Insulating ring for the rear end of a wound stator, one per motor, 20,000 a year. z = 0 is the end of the iron; radii are from the axis.

The iron has twelve teeth, 4.5 wide, with their tips' backs at 18.6 and slots that end at 24.9. Slot mouths are 2.4 wide. Two 1.3 mm holes lie at radius 25.6 in line with the teeth at 60° and 300°. On every tooth the ring must carry a coil of 0.8 wire in three layers of 0.86, the third stopping short of the tip at radius 20.9, under winding tension, and let the coil's first end out at radius 25.2, 1.2 beside the tooth's centre.

A circuit board 1.2 thick, 36 inside and 53.5 outside, has to be held flat above the coils, one way round only; its edge may be notched. A 35 mm bearing passes through the middle, and the housing's bore is 55. The winding can reach 155 °C.

Heat, insulation and the shape of twelve teeth point to a moulding, and PBT-GF30 stands the winding's temperature.

Each tooth gets a saddle 0.9 mm high with 0.6 mm rounded edges, so the wire isn't bent over sharp iron. A lip 2.8 mm high at the tooth's tip keeps the wires out of the bore; the two layers that lie against it reach 2.6 mm. The lips are 35.5 mm across inside, 0.25 mm a side more than the bearing.

Three layers over the saddle reach about 3.5 mm, so the outer wall is 3.6 mm high and the board rests on it just clear of the copper. Slits in that wall let each coil's start out.

Five 1.2 mm pegs pass the board's edge. They are moulded long, and heat turns the extra length into heads 2.2 mm across, with no screws near the winding. They stand on unevenly spaced teeth, so the board fits at one angle only. Upside down it would pass the pegs too, but its holes for the coils' ends would then lie over 3.5 mm off, and the wires keep it from going on. Two 1 mm pins in the iron's holes let the ring, too, fit at one angle only.

The part in build123d (millimetres):

```python
"""Pegged former."""

import math
from functools import cache
from build123d import *

UP = (Align.CENTER, Align.CENTER, Align.MIN)
DRAFT = 0.5  # of the wall's sides, to leave the mould
TEETH = 12
HALF_PITCH = 180 / TEETH
LINER_T = 0.15
WIRE_PITCH = 0.86
COIL_ROWS = 7
TOOTH_W = 4.5
TIP_BACK = 18.6
YOKE_FLAT = 4.6
SLOT_MOUTH = 2.4
YOKE = TIP_BACK + 2 * LINER_T + COIL_ROWS * WIRE_PITCH
STACKING_HOLE_AT = 25.6
HOLE_TEETH = (2, 10)
FORMER_WALL, FORMER_LIP, FORMER_H, FORMER_R, FORMER_CROWN, FORMER_CROWN_R = 0.85, 2.8, 3.6, 26.3, 0.9, 0.6
FORMER_SLIT, FORMER_PIN_D, FORMER_PIN_L = (-3.3, 1.9), 1, 2
PEG_AT, PEG_D, PEG_BOSS_D, PEG_HEAD_D, PEG_HEAD_H = (25.9, 3.2), 1.2, 1.7, 2.2, 0.5
PEG_TEETH = (1, 3, 5, 8, 10)  # uneven, so that the board, right way up, fits at one angle only
BOARD_T = 1.2


def slope(length, angle):
    return length * math.tan(math.radians(angle))


def polar(radius, angle):
    return radius * math.cos(math.radians(angle)), radius * math.sin(math.radians(angle))


TOOTH_ANGLES = [i * 2 * HALF_PITCH for i in range(TEETH)]
PEG_ANGLES = [TOOTH_ANGLES[i] for i in PEG_TEETH]
STACKING_HOLES = [polar(STACKING_HOLE_AT, TOOTH_ANGLES[i]) for i in HOLE_TEETH]


def drafted(sketch, height, angle):
    """A sketch extruded with draft: it narrows by that angle as it leaves its plane."""
    face = sketch.faces()[0]
    pull = face.normal_at() * math.copysign(1, height)
    prisms = [Solid.extrude(f, pull * abs(height)) for f in sketch.faces()]
    return Part([p.draft(p.faces().filter_by(lambda f: abs(f.normal_at().dot(pull)) < 0.01), Plane(face.center(), z_dir=pull), angle) for p in prisms])


def slot_side(along, clear=0):
    """How far the middle of the slot lies from a tooth's centre line, less a clearance square to it."""
    return slope(along, HALF_PITCH) - clear / math.cos(math.radians(HALF_PITCH))


def on_tooth(point, angle):
    turned_point = Vector(*point).rotate(Axis.Z, angle)
    return turned_point.X, turned_point.Y


@cache
def make_coil_former():
    """The ring that caps one end of the stack: an outer wall, and on each tooth a saddle and a lip. Two pins in the stacking holes let it go on one way only."""
    face = TIP_BACK - FORMER_WALL
    with BuildPart() as former:
        with BuildSketch() as ring:
            Circle(FORMER_R)
            Polygon(*[on_tooth((YOKE, s * YOKE_FLAT), a) for a in TOOTH_ANGLES for s in (-1, 1)], align=None, mode=Mode.SUBTRACT)
        extrude(amount=FORMER_CROWN)
        # Each coil's start leaves through a slit in the wall
        with BuildSketch(Plane.XY.offset(FORMER_CROWN), mode=Mode.PRIVATE) as wall:
            add(ring.sketch)
            with Locations(*[Rot(0, 0, a) * Pos(YOKE, sum(FORMER_SLIT) / 2) for a in TOOTH_ANGLES]):
                Rectangle(4 * FORMER_WALL, FORMER_SLIT[1] - FORMER_SLIT[0], mode=Mode.SUBTRACT)
        add(drafted(wall.sketch, FORMER_H - FORMER_CROWN, DRAFT))
        with BuildSketch():
            with PolarLocations(0, TEETH):
                Polygon(*[(u, s * slot_side(u, SLOT_MOUTH / 2)) for u, s in ((face, -1), (TIP_BACK, -1), (TIP_BACK, 1), (face, 1))], align=None)
        extrude(amount=FORMER_LIP)
        with BuildSketch(*[Plane.YZ.rotated((0, 0, a)).offset(TIP_BACK - 0.3) for a in TOOTH_ANGLES]) as saddle:
            Rectangle(TOOTH_W, FORMER_CROWN, align=(Align.CENTER, Align.MIN))
            fillet(saddle.vertices().group_by(Axis.Y)[-1], FORMER_CROWN_R)
        extrude(amount=YOKE - TIP_BACK + 0.6)
        with Locations(*STACKING_HOLES):
            Cylinder(FORMER_PIN_D / 2, FORMER_PIN_L, align=(Align.CENTER, Align.CENTER, Align.MAX))
        chamfer(former.edges().group_by(Axis.Z)[0], 0.2)
    return former.part


staked = True

pegs = [on_tooth(PEG_AT, a) for a in PEG_ANGLES]
with BuildPart() as former:
    add(make_coil_former())
    with Locations(*pegs):
        Cone(PEG_BOSS_D / 2, PEG_BOSS_D / 2 - 0.04, FORMER_H, align=UP)
    with Locations(*[(x, y, FORMER_H) for x, y in pegs]):
        Cylinder(PEG_D / 2, BOARD_T + (0 if staked else PEG_HEAD_H * (PEG_HEAD_D / PEG_D) ** 2), align=UP)
    if staked:
        with Locations(*[(x, y, FORMER_H + BOARD_T) for x, y in pegs]):
            Cylinder(PEG_HEAD_D / 2, PEG_HEAD_H, align=UP)

result = former.part
```
